A robot arm has to stand above a sheet-metal hood on a moving platform. Design the column between platform and arm.

Datum: the column's axis on the platform's 12 mm mounting plate; angles anticlockwise from straight ahead.

- The arm's adapter rests 233 mm up. It has a spigot 81.96 mm across and 4 mm long.
- Plate and adapter each have six clearance holes for M8 screws on a 95 mm circle, the first at 0°.
- The arm's 10 mm cable enters at 90°, 58 mm up, and leaves at 222°, 216 mm up, through grommets for 18 mm holes.
- The hood's opening leaves a circle of 112 mm.
- Load: 39 kg and 260 Nm of tilting moment in any direction.
- Twenty a year, used indoors.

Thick aluminium tube does this with little machining: it leaves a way for the cable inside and is equally stiff in every direction. At 110 mm across it clears the hood by 1 mm. Stress doesn't set the wall, since 260 Nm on 94,000 mm³ is about 3 MPa. The screws do: a 15 mm wall puts the 95 mm circle in its middle, with 3.5 mm of metal either side of an M8 thread (2.5 mm on the inside where the top is bored).

The worst screw takes 4 × 260 / (6 × 0.095) = 1,800 N, and each thread is 20 mm deep. The ends are faced, and the top is bored to 82 mm for 5 mm to centre the adapter. Two 18 mm holes through one wall each pass the cable. The tube is then anodised.

CAD program (OpenSCAD, mm):

```openscad
// Pedestal.

$fn = 192;

PITCH = 1.25;  // M8
TAP_DRILL = 6.8;
LEAD_IN = 0.5;
FRAME_TOP = 300;
ARM_PLATE = 12;
ARM_PLATE_TOP = FRAME_TOP + ARM_PLATE;
PEDESTAL_D = 110;
PEDESTAL_BORE = 80;
PEDESTAL_CIRCLE = 95;
PEDESTAL_SCREWS = 6;
PEDESTAL_TOP = 545;
PEDESTAL_SEAT = 82;
PEDESTAL_HOLE = 18;
PEDESTAL_HOLES = [[222, 528], [90, 370]];  // turn and height above the ground of the cable's way out, then of its way in
PEDESTAL_LENGTH = PEDESTAL_TOP - ARM_PLATE_TOP;
PEDESTAL_WALL = (PEDESTAL_D - PEDESTAL_BORE) / 2;
SEAT_DEPTH = 5;
SCREW = 8;
SCREW_DEPTH = 20;
EPS = 0.4;

// Places on a bolt circle, the first one on X.
module circle_of(d, count, z = 0) {
    for (k = [0 : count - 1])
        rotate([0, 0, k * 360 / count])
            translate([d / 2, 0, z])
                children();
}

module radial(d, z, turn) {
    rotate([0, 0, turn])
        translate([d / 2, 0, z])
            rotate([0, 90, 0])
                children();
}

// Drilled along -Z.
module plain(d, depth) {
    translate([0, 0, -depth])
        cylinder(d = d, h = depth + EPS);
}

// Blind thread with the tap drill's run-out and point below it.
module tapped(m, depth) {
    deep = depth + 2.5 * PITCH;
    rotate_extrude()
        polygon([
            [0, EPS],
            [0, -deep - TAP_DRILL / 2 / tan(59)],
            [TAP_DRILL / 2, -deep],
            [TAP_DRILL / 2, -depth],
            [m / 2, -depth],
            [m / 2, EPS]
        ]);
}

module pedestal_profile() {
    bore = PEDESTAL_BORE / 2;
    outer = PEDESTAL_D / 2;
    seat = PEDESTAL_SEAT / 2;
    top = PEDESTAL_LENGTH;
    polygon([
        [bore, LEAD_IN],
        [bore + LEAD_IN, 0],
        [outer - LEAD_IN, 0],
        [outer, LEAD_IN],
        [outer, top - LEAD_IN],
        [outer - LEAD_IN, top],
        [seat + LEAD_IN, top],
        [seat, top - LEAD_IN],
        [seat, top - SEAT_DEPTH],
        [bore, top - SEAT_DEPTH]
    ]);
}

module pedestal_holes() {
    circle_of(PEDESTAL_CIRCLE, PEDESTAL_SCREWS, PEDESTAL_LENGTH)
        tapped(SCREW, SCREW_DEPTH);
    circle_of(PEDESTAL_CIRCLE, PEDESTAL_SCREWS)
        rotate([180, 0, 0])
            tapped(SCREW, SCREW_DEPTH);
    for (way = PEDESTAL_HOLES)
        radial(PEDESTAL_D, way[1] - ARM_PLATE_TOP, way[0])
            plain(PEDESTAL_HOLE, PEDESTAL_WALL + 1);
}

module pedestal() {
    difference() {
        rotate_extrude()
            pedestal_profile();
        pedestal_holes();
    }
}

pedestal();
```
